A bump against the control panel of a portable drill must not start the motor, so the start button needs a guard that still lets a gloved finger in. From the panel's front face, the button's 12 mm threaded barrel rises 6 mm and its 9 mm cap 10.5 mm, and a nut 14 mm across flats and 3 mm thick holds it; the next button, with the same nut, is 21 mm away. The drill is used outdoors and gets splashed with cutting fluid. Quantity: 3,000 a year.

A ring that stands higher than the button stops a flat knock. At 13 mm it ends 2.5 mm above the cap.

It needs no fastener of its own. A 1.2 mm floor with a 12.3 mm hole goes over the barrel and under the button's nut; floor and nut together take 4.2 mm of the 6 mm of thread.

The neighbour's nut sets the outside. Its corners come within 12.9 mm of this button's axis, so a 24 mm ring leaves 0.9 mm. With a 1.2 mm wall the opening is 21.6 mm, enough for a fingertip and for a thin socket on the nut.

The cup is turned from 6061 bar, which suits a round part this small without a tool of its own, and is anodised against the fluid. The outer edges have 0.3 mm chamfers.

The part in CadQuery (millimetres):

```python
"""Start guard."""

import cadquery as cq

BUTTON_D = 12
GUARD = (24, 13, 1.2)

d, height, wall = GUARD
guard = (
    cq.Workplane("XY")
    .circle(d / 2)
    .extrude(height)
    .edges("%CIRCLE")
    .chamfer(0.3)
    .faces(">Z")
    .workplane()
    .circle(d / 2 - wall)
    .cutBlind(-(height - wall))
    .faces(">Z")
    .workplane()
    .hole(BUTTON_D + 0.3)
)

result = guard
```
